A small indoor robot rests at the rear on a free-rolling 12.7 mm acetal ball, and this part holds the ball in the robot's 1.6 mm circuit board. Measured from the board's top at the ball's axis, the ball's centre is 4.65 mm down, the floor 11 mm down, and the board has a 14.8 mm round opening. A cell holder with a flat 52.4 x 24.5 mm floor, centred 10.6 mm ahead, must be carried clear of the ball; its 4-40 screw passes through its centre to a 6.35 mm nut under the board, tightened with a 1/4 inch nut driver before the ball goes in. The holder's pins enter the board 24.1 mm to the left of that screw, a socket stands 23.4 mm ahead of the ball's axis, and a button 7.95 mm behind it. The ball pushes up with 26 N when a cell is pressed home, and must stay in when the robot is lifted. 5,000 a year; moulds may not have slides.

The ball's top stands 6.35 - 4.65 = 1.7 mm above the board, so the holder needs a spacer. I make it one piece with the cup: a 46 x 24 x 2 mm saddle, clamped by the holder's screw and short enough to miss the pins.

It is injection moulded in PA6, which slides well on the ball and lets thin fingers bend. The seat leaves 0.1 mm round the ball, and an 8 mm hole clears its crown. The skirt ends 3.4 mm below the ball's centre, 2.95 mm above the floor.

Two slit fingers, 4 mm wide, carry barbs 11.6 mm apart, so each gives 0.55 mm as the ball snaps past. Their upper faces slope 25 degrees from vertical, too far for the ball to wedge. Openings through the saddle let the mould form these faces without a slide.

The nut's corners can reach within 6.9 mm of the ball's axis, inside the skirt's 7.25 mm radius. The skirt is therefore open over 45 degrees there, which also admits the driver.

The part in CadQuery (millimetres):

```python
"""Caster cup. Origin at the ball's centre, 4.65 mm below the board's top; x is the robot's left, y its rear, z up.

DECK_Z is measured from the floor, BALL_Y and HOLDER_YS from the wheels' axle.
"""

import math
import cadquery as cq

DRAFT = 0.5
WHEEL_D = 32
AXLE_Z = WHEEL_D / 2
MOTOR_H = 10
DECK_Z = AXLE_Z - MOTOR_H / 2  # top of the board: the motors lie flat on it
UNC_4_40 = dict(d=2.84, pitch=0.635, length=6.35, head=5.56, high=2.03, flats=6.35, nut=2.4, hole=3.1)
BALL_D, BALL_Y = 12.7, 34.8
CUP_D = 14.5
CUP_PLAY = 0.1
CUP_SKIRT = 3.4
FLANGE_D, FLANGE_T, CROWN_D = 15.4, 2, 8
FLANGE_Z = DECK_Z - BALL_D / 2  # its underside
SADDLE_L, SADDLE_W = 46, 24  # the flange runs on under nearly the whole of the rear holder and carries it
FINGER_YS, SKIRT_SLIT, SLIT_TOP = (-2.9, 1.1), 1, 3.2  # a slit finger on each side keeps the ball in
CUP_MOUTH, BARB_ANGLE = 11.6, 25
NUT_GAP_ANGLE = 45  # the skirt is open toward the rear holder's nut, for a 1/4 inch nut driver
HOLDER_YS = (-20, 24.2)


def on_rim(radius, angle):
    """A point at this radius from the ball's axis, by its angle from straight ahead toward the left."""
    return radius * math.sin(math.radians(angle)), -radius * math.cos(math.radians(angle))


def finger_window():
    """Opening through the flange, hidden by the holder, by which the mould reaches the upper faces of the fingers' barbs."""
    r, top = BALL_D / 2 + CUP_PLAY + 0.02, FLANGE_Z + FLANGE_T
    knee, inner = -r * math.tan(math.radians(BARB_ANGLE / 2)), CUP_MOUTH / 2 - 0.1
    foot = knee - (r - inner) / math.tan(math.radians(BARB_ANGLE))
    fingers = (
        cq.Workplane("XY", origin=(0, 0, -CUP_SKIRT))
        .center(0, sum(FINGER_YS) / 2)
        .rect(CUP_D, FINGER_YS[1] - FINGER_YS[0])
        .extrude(BALL_D, taper=-3)
    )
    return (
        cq.Workplane("XZ")
        .polyline([(0, foot), (inner, foot), (r, knee), (r + (top - knee) * math.tan(math.radians(DRAFT)), top), (0, top)])
        .close()
        .revolve(360, (0, 0, 0), (0, 1, 0))
        .intersect(fingers)
    )


room, mouth, screw_y = BALL_D / 2 + CUP_PLAY, CUP_MOUTH / 2, HOLDER_YS[1] - BALL_Y
slits = (FINGER_YS[0] - SKIRT_SLIT / 2, FINGER_YS[1] + SKIRT_SLIT / 2)
barbs = (
    cq.Workplane("XZ")  # with a lead-in for the ball
    .polyline([(mouth, -1), (mouth, 0.3 - CUP_SKIRT), (mouth + 0.3, -CUP_SKIRT), (room + 0.3, -CUP_SKIRT), (room + 0.3, -1)])
    .close()
    .revolve(360, (0, 0, 0), (0, 1, 0))
    .intersect(cq.Workplane("XY").box(CUP_D, slits[1] - slits[0], BALL_D).translate((0, sum(slits) / 2, 0)))
)

saddle_rear = screw_y + SADDLE_W / 2
flange = (
    cq.Sketch()
    .push([(0, screw_y)])
    .rect(SADDLE_L, SADDLE_W)
    .reset()
    .vertices()
    .fillet(2)
    .reset()
    .circle(FLANGE_D / 2)
    .clean()
    .vertices(cq.selectors.BoxSelector((-FLANGE_D, saddle_rear - 0.01, -1), (FLANGE_D, saddle_rear + 0.01, 1)))
    .fillet(1)
    .reset()
)
skirt = (
    cq.Workplane("XY", origin=(0, 0, FLANGE_Z))
    .circle(CUP_D / 2)
    .extrude(-FLANGE_Z - CUP_SKIRT, taper=DRAFT)
    .faces("<Z")
    .edges()
    .chamfer(0.2)  # lead-in to the board
)
seat = (
    cq.Workplane("XZ")  # the ball's seat, and its way in
    .moveTo(0, room)
    .threePointArc((room * math.sqrt(0.5), room * math.sqrt(0.5)), (room, 0))
    .lineTo(room + CUP_SKIRT * math.tan(math.radians(DRAFT)), -CUP_SKIRT)
    .lineTo(0, -CUP_SKIRT)
    .close()
    .revolve(360, (0, 0, 0), (0, 1, 0))
)
gaps = (
    cq.Workplane("XY", origin=(0, 0, SLIT_TOP))
    .pushPoints([(0, y) for y in slits])
    .rect(FLANGE_D, SKIRT_SLIT)
    .polyline([on_rim(r, s * NUT_GAP_ANGLE / 2) for r, s in ((room - 1.5, -1), (room + 2, -1), (room + 2, 1), (room - 1.5, 1))])
    .close()
    .extrude(-BALL_D, taper=-DRAFT)
)
holes = (
    cq.Workplane("XY", origin=(0, 0, FLANGE_Z))
    .circle(CROWN_D / 2)
    .pushPoints([(0, screw_y)])
    .circle(UNC_4_40["hole"] / 2)
    .extrude(FLANGE_T, taper=-1)
)

result = (
    cq.Workplane("XY", origin=(0, 0, FLANGE_Z))
    .placeSketch(flange)
    .extrude(FLANGE_T, taper=1)
    .union(skirt)
    .cut(seat)
    .union(barbs)
    .cut(finger_window())
    .cut(gaps)
    .cut(holes)
)
```
